An air-driven lathe spindle needs the front half of its tube, which carries the turning shaft and is gripped by a split holder of 23 mm bore, 25 mm long. Measured from this piece's front face, a 19 mm bearing pair that takes the thrust sits at 6.3 to 18.3 mm, and a 16 mm bearing that must float endways at 44.8 to 49.8 mm; a 15 mm locknut turns between them. A clamping ring screws into the front with an M20 x 0.5 thread that ends 4.5 mm in, and the tube's rear half butts at 44.8 mm, with a 21 mm pilot bore 3.5 mm deep and then M20 x 0.5 to 11 mm. Expect 100 N rearward and 30 N sideways 19.6 mm ahead of the face, 12 N m of tightening by spanner, and coolant. We need 1,000 a year.

Coolant and a clamped, ground outside point to hardened stainless: 420, turned, hardened, then ground to 23 +0/-0.01 and to H6 in both bearing seats.

The 19 mm seat ends at 18.3 mm, where the bore drops to 16.5 mm. That gives the outer ring a shoulder 1.25 mm high for the thrust and clears the locknut by 0.75 mm all round. The 16 mm seat runs out through the back, so nothing stops the tail bearing from floating.

Behind the 44.8 mm barrel come a 20.98 mm pilot, 3 mm long, a 1.2 mm thread relief and the M20 x 0.5 thread; the pilot centres the joint over the last 3 mm as the thread pulls it up. The thinnest wall is 1.5 mm, at the front thread.

Two spanner flats, 20 mm across, lie 33.8 mm back. There the bore is 16.5 mm, which leaves 1.75 mm under them. The holder should grip between the bearing seats, not over them.

The model, in build123d:

```python
"""Front housing."""

from collections import namedtuple
from math import radians, tan
from build123d import *

BODY_D = 23
FRONT_X = 2.7
SEAM_X = 47.5
FLAT_AF, FLAT_W, FLAT_FLANK = 20, 3, 30
FRONT_FLAT_X = 36.5
EDGE = 0.2
FINE, LEAD_IN, RELIEF_W, RUN_OUT = 0.5, 0.4, 1.2, 1  # pitch, chamfer, relief and run-out of the fine threads
BODY_THREAD = 20
PILOT_D, PILOT_X, SPIGOT_X = 21, SEAM_X + 3, SEAM_X + 10  # joint of the housings
SLIP = 0.02
Bearing = namedtuple("Bearing", "d D w land edge")
NOSE_BRG = Bearing(10, 19, 5, 12.9, EDGE)  # 71800
SHAFT_BRG = Bearing(8, 16, 5, 10.6, EDGE)  # 688
PAIR_X, SPACER_L = 9, 2
SPACER_X = PAIR_X + NOSE_BRG.w
LOCKNUT_X = SPACER_X + SPACER_L + NOSE_BRG.w
SHOULDER_D = 16.5
Step = namedtuple("Step", "d0 d1 z0 z1 edge", defaults=[EDGE])


def steps(origin, *rows, edge=EDGE):
    """A turned contour from rows of (diameter, end), or (diameter, diameter, end) for a cone."""
    ends = [0] + [row[-1] - origin for row in rows]
    return [Step(row[0], row[-2], z0, z1, edge) for row, z0, z1 in zip(rows, ends, ends[1:])]


def root(d):
    """The relief's diameter at a fine thread."""
    return d - 2 * LEAD_IN


FRONT_OUT = steps(FRONT_X, (BODY_D, SEAM_X), (PILOT_D - SLIP, PILOT_X), (root(BODY_THREAD), PILOT_X + RELIEF_W),
                  (BODY_THREAD, SPIGOT_X - LEAD_IN), (BODY_THREAD, root(BODY_THREAD), SPIGOT_X))
FRONT_IN = steps(FRONT_X, (BODY_THREAD, PAIR_X - RUN_OUT), (BODY_THREAD - FINE, PAIR_X), (NOSE_BRG.D, LOCKNUT_X),
                 (SHOULDER_D, SEAM_X - 1), (SHAFT_BRG.D, SPIGOT_X))


def contour(rows, inside=False):
    """The corners (radius, z) of turned steps, with their free edges broken."""
    way, points = (-1 if inside else 1), []
    for before, step, after in zip([None, *rows], rows, [*rows[1:], None]):
        r0, r1 = step.d0 / 2, step.d1 / 2
        drops = (way * (r0 - before.d1 / 2) if before else 1, way * (r1 - after.d0 / 2) if after else 1)
        c0, c1 = (step.edge if r0 == r1 and drop > step.edge + 0.15 else 0 for drop in drops)
        points += [(r0 - way * c0, step.z0), (r0, step.z0 + c0), (r1, step.z1 - c1), (r1 - way * c1, step.z1)]
    return list(dict.fromkeys((round(r, 5), round(z, 5)) for r, z in points))


def half_section(outside, bore=()):
    """The sketch that a turned piece is revolved from."""
    length = outside[-1].z1
    inner = contour(bore, inside=True) if bore else [(0, 0), (0, length)]
    if inner[-1][1] < length - EDGE:
        inner = [*inner[:-2], (bore[-1].d1 / 2, bore[-1].z1), (0, bore[-1].z1 + drill_point(bore[-1].d1)), (0, length)]
    with BuildSketch(Plane.XZ) as sketch:
        with BuildLine():
            Polyline(*contour(outside), *inner[::-1], close=True)
        make_face()
    return sketch.sketch


def drill_point(d):
    """The height of a 140 degree drill point."""
    return d / 2 * tan(radians(20))


def spanner_notches(z):
    """The section of the body's two spanner flats, with their sloping flanks."""
    depth = 2
    mouth = FLAT_W / 2 + depth * tan(radians(FLAT_FLANK))
    with BuildSketch(Plane.XZ) as sketch:
        with Locations((0, z)), PolarLocations(FLAT_AF / 2, 2):
            Polygon((0, -FLAT_W / 2), (depth, -mouth), (depth, mouth), (0, FLAT_W / 2), align=None)
    return sketch.sketch


with BuildPart() as housing:
    revolve(half_section(FRONT_OUT, FRONT_IN), Axis.Z)
    extrude(spanner_notches(FRONT_FLAT_X - FRONT_X), BODY_D / 2, both=True, mode=Mode.SUBTRACT)

result = housing.part
```
